- Holds the moving end of a 24 mm hose above and behind a carriage that runs along a bridge.
- Datum: the top edge of the carriage's upright plate, 16 mm thick. It has two M6 threads, 40 mm apart along the travel, in the middle of its thickness.
- The hose clamp, 56 mm along the travel and 54 mm across, has its centre 138 mm behind those threads and 17 mm to the left of the left one. Its M5 threads are 43 mm apart, front to back.
- The hose comes from a tray, its centre 119 mm below the datum, and turns back in a loop. Bend radius: 80 mm or more.
- Load: 45 N from the hose in a hard stop, any direction.
- 12 a year; paint mist.

A loop of 80 mm radius needs 160 mm between its two runs. With the clamp level with the plate's top there would be only about 135 mm. So the arm steps up: its shelf is 46 mm above the plate, which puts the hose 177 mm above the lower run, a radius of 88 mm.

That makes a foot, an upright and a shelf: one piece of 4 mm 5052 sheet, 100 mm wide, laser cut and bent twice. The foot sits on the plate's edge with two 6.6 mm holes. The shelf ends 3 mm beyond the clamp, whose screws come up through two 5.5 mm holes.

At the screws, 45 N acts with a lever of 138 mm: 6.2 Nm on the 87 mm left between the holes, 87 x 4² / 6 = 232 mm³, is 27 MPa, far below yield. The outer corners are rounded 4 mm and the arm is anodised.

The part in build123d (millimetres):

```python
"""Hose arm."""

import math
from functools import cache
from typing import NamedTuple
from build123d import *

Z = Vector(0, 0, 1)
BASE = (Align.CENTER, Align.CENTER, Align.MIN)
CUT = Mode.SUBTRACT
CLEAR = {3: 3.4, 4: 4.5, 5: 5.5, 6: 6.6, 8: 9.0}


class Holes(NamedTuple):
    """A pattern of like holes. depth is that of the full diameter; point 180 leaves a flat floor."""
    spots: list
    along: Vector
    d: float
    depth: float
    tap: float = 0
    thread: float = 0
    point: float = 118
    sink: float = 0
    ream: bool = False


def grid(xs, ys, zs):
    return [(x, y, z) for x in xs for y in ys for z in zs]


def both(size):
    return (-size, size)


SLIDE_BACK = -48
SADDLE_TOP = 48
BRIDGE_Y = -25
BRIDGE_BACK = BRIDGE_Y - SLIDE_BACK
PLATE_T = 16
PLATE_CORES = (-40, 0, 40)
PLATE_FACE = BRIDGE_Y - SADDLE_TOP - PLATE_T
HOSE_CLAMP_HOLE = 21.5
X_HOSE_Y = BRIDGE_BACK + 34
ARM_CLAMP_X = -57
ARM_X = -40


class Folded(NamedTuple):
    """A bent sheet: the middle of its section (x, z), its thickness, its width along y and its inner radius."""
    path: list
    t: float
    width: float
    radius: float


SHEET_CORNER = 4
HOSE_ARM = Folded([(-2, 2), (34, 2), (34, 44), (176, 44)], 4, 100, 4)


def outline(points, voids=(), bores=()):
    """A sketch through points (x, y) or (x, y, corner radius), less polygonal voids and round bores (x, y, d)."""
    with BuildSketch() as sketch:
        Polygon(*[p[:2] for p in points], align=None)
        for x, y, r in (p for p in points if len(p) == 3):
            fillet(sketch.vertices().sort_by_distance((x, y, 0))[0], r)
        for void in voids:
            Polygon(*void, align=None, mode=CUT)
        for x, y, d in bores:
            with Locations((x, y)):
                Circle(d / 2, mode=CUT)
    return sketch.sketch


def rib(sheet):
    """The section of a bent sheet, with its inner and outer radii."""
    path, sides = [Vector(x, z) for x, z in sheet.path], {1: [], -1: []}
    lefts = [Z.cross((b - a).normalized()) for a, b in zip(path, path[1:])]
    for k, p in enumerate(path):
        before, after = lefts[max(k - 1, 0)], lefts[min(k, len(lefts) - 1)]
        turn = round(before.cross(after).Z)
        for side in sides:
            q = p + (before + after if turn else after) * (side * sheet.t / 2)
            sides[side].append((q.X, q.Y, *([sheet.radius + sheet.t * (turn != side)] if turn else [])))
    return sides[-1] + sides[1][::-1]


def drill(patterns):
    for h in patterns:
        with Locations(*[Plane(spot, z_dir=h.along) for spot in h.spots]):
            Cylinder(h.d / 2, h.depth, align=BASE, mode=CUT)
            if h.tap:
                Cylinder(h.tap / 2, h.thread, align=BASE, mode=CUT)
            if h.sink:
                Cone(h.sink / 2, 0, h.sink / 2, align=BASE, mode=CUT)
            if h.point < 180:
                with Locations((0, 0, h.depth)):
                    Cone(h.d / 2, 0, h.d / 2 / math.tan(math.radians(h.point / 2)), align=BASE, mode=CUT)


def bent(sheet, holes):
    with BuildPart() as piece:
        extrude(Plane.XZ * outline(rib(sheet)), sheet.width / 2, both=True)
        for x, z in (sheet.path[0], sheet.path[-1]):
            fillet([piece.edges().sort_by_distance((x, y, z))[0] for y in both(sheet.width / 2)], SHEET_CORNER)
        drill(holes)
    return piece.part


def sheet_holes(spots, along, d, sheet):
    return Holes(spots, along, d, sheet.t, point=180)


ARM_SHELF = HOSE_ARM.path[-1][1] + HOSE_ARM.t / 2
ARM_SPOTS = grid([PLATE_T / 2], [ARM_X - x for x in PLATE_CORES[:2]], [0])
ARM_HOLES = [
    sheet_holes(ARM_SPOTS, Z, CLEAR[6], HOSE_ARM),
    sheet_holes(grid([X_HOSE_Y - PLATE_FACE + y for y in both(HOSE_CLAMP_HOLE)], [ARM_X - ARM_CLAMP_X], [ARM_SHELF]), -Z, CLEAR[5], HOSE_ARM),
]


@cache
def make_hose_arm():
    return bent(HOSE_ARM, ARM_HOLES)


result = make_hose_arm()
```
